- Payload plate under a survey drone: parcels hang from it on slings, and a camera hangs below it on rubber dampers.
- Datum: middle of the four M3 screws that hold it, at 9 mm to each side and 15 mm fore and aft.
- The fuselage side is a flat pad, 30 x 42 mm.
- Dampers: four M3 screws, at 20 mm to each side, 17 mm ahead and 9 mm aft.
- The camera below reaches up to 39 mm to the side, and the slings must pass it.
- Load: 1.5 kg. Allow 45 N for gusts and landings, even if it all comes on one side.
- Slings go on and off by hand, without loose parts.
- Snow, wet grass, -35 to +40 °C; 40 a year.

Plate and sling points can be one piece of sheet. I laser-cut it from 5052-H32, which bends without cracking, fold a hook down at each side and powder coat it.

The flat part is 86 x 56 mm, and the hooks hang at about 46 mm from the centreline, so they clear the camera by some 6 mm. With all 45 N on one hook, the lever to the nearest screws is 37 mm. The section there is 56 mm less two holes, by 1.5 mm, with a modulus of 18.5 mm³. That makes 90 MPa, about half the alloy's yield.

The bends have a 2 mm inside radius. Each hook has a stem 14 mm wide and a round throat of 7 mm that opens toward the nose, so a loop slips over the tip by hand. From an open throat it could also slip off by itself: the tip stands only 5 mm above the floor of the throat, and a sling that goes slack in a gust can jump over it and drop the parcel. So each hook gets a sprung gate that stays on it: a leaf of 0.2 mm stainless spring steel (1.4310, 1700 MPa) on its outboard face. The leaf is 5 mm wide, crosses the throat 4 mm above the floor, laps the tip by 1 mm and ends ahead of it in a lip. A sling that jumps meets the leaf on edge, where it is stiff. To hang a loop on or take it off, a thumb draws the lip outward by 7 mm; that makes way for a 3 mm cord and stresses the leaf with 1000 MPa. After coating, two 3 mm solid rivets hold the leaf in two 3.2 mm holes in the stem, because on a single rivet a sling could turn it aside. The holes lie one above the other, 7 mm apart, so the leaf widens downward there into a foot 12 mm high that takes both rivets. Beside the holes, 45 N stresses the stem with only 12 MPa. The rivets' inboard heads stand out by 2 mm and still clear the camera by 4 mm. Eight holes of 3.4 mm take the screws, and three of 8 mm save a little weight. The front corners are rounded to 18 mm.

The part in build123d (millimetres):

```python
"""Belly plate. Its underside lies at z = 0, y runs aft, and the middle of the four screws that hold it is at x = 0, y = 211."""

from build123d import *

CLEAR_M3 = 3.4
BELLY_T = 1.5
BELLY_BEND = 2
BELLY_HALF = 43
BELLY_FROM = 180
BELLY_TO = 236
HOOK_FROM, HOOK_TO, HOOK_DROP = 212, 226, 21
GATE_RIVETS, RIVET_HOLE = [(221, -6), (221, -13)], 3.2  # in each hook's stem; they hold the sprung gate on its outboard face
BELLY_SCREWS = [(x, y) for x in (9, -9) for y in (196, 226)]
DAMPERS = [(x, y) for x in (20, -20) for y in (194, 220)]


def belly_plan():
    """The flat middle of the belly plate."""
    with BuildSketch() as plan:
        with Locations((0, (BELLY_FROM + BELLY_TO) / 2)):
            Rectangle(2 * BELLY_HALF, BELLY_TO - BELLY_FROM)
        fillet(plan.vertices().group_by(Axis.Y)[0], 18)
        fillet(plan.vertices().group_by(Axis.Y)[-1], 6)
        with Locations(*BELLY_SCREWS, *DAMPERS):
            Circle(CLEAR_M3 / 2, mode=Mode.SUBTRACT)
        with Locations((33, 198), (-33, 198), (0, 211)):
            Circle(4, mode=Mode.SUBTRACT)
    return plan.sketch


def belly_hook():
    """A hook for slung parcels, open toward the nose: x runs aft and y up from the end of its bend."""
    with BuildSketch() as hook:
        with BuildLine():
            Polyline((HOOK_FROM, -9), (HOOK_FROM, 0), (HOOK_TO, 0), (HOOK_TO, -9))
            ThreePointArc((HOOK_TO, -9), (HOOK_TO - 12, -HOOK_DROP), (HOOK_FROM - 10, -9))
            ThreePointArc((HOOK_FROM - 10, -9), (HOOK_FROM - 8.5, -7.5), (HOOK_FROM - 7, -9))
            ThreePointArc((HOOK_FROM - 7, -9), (HOOK_FROM - 3.5, -12.5), (HOOK_FROM, -9))
        make_face()
        with Locations(*GATE_RIVETS):
            Circle(RIVET_HOLE / 2, mode=Mode.SUBTRACT)
    return hook.sketch


plan, hook = belly_plan(), belly_hook()
with BuildPart() as plate:
    extrude(plan, amount=BELLY_T)
    with BuildSketch(Plane.YZ.offset(BELLY_HALF)):
        with Locations(((HOOK_FROM + HOOK_TO) / 2, BELLY_T / 2)):
            Rectangle(HOOK_TO - HOOK_FROM, BELLY_T)
    bend = revolve(axis=Axis((BELLY_HALF, 0, -BELLY_BEND), (0, 1, 0)), revolution_arc=90, mode=Mode.PRIVATE)
    with BuildSketch(Plane((BELLY_HALF + BELLY_BEND, 0, -BELLY_BEND), x_dir=(0, 1, 0), z_dir=(1, 0, 0))):
        add(hook)
    flange = extrude(amount=BELLY_T, dir=(1, 0, 0), mode=Mode.PRIVATE)
    add([bend, flange])
    mirror([bend, flange], Plane.YZ)

result = plate.part
```
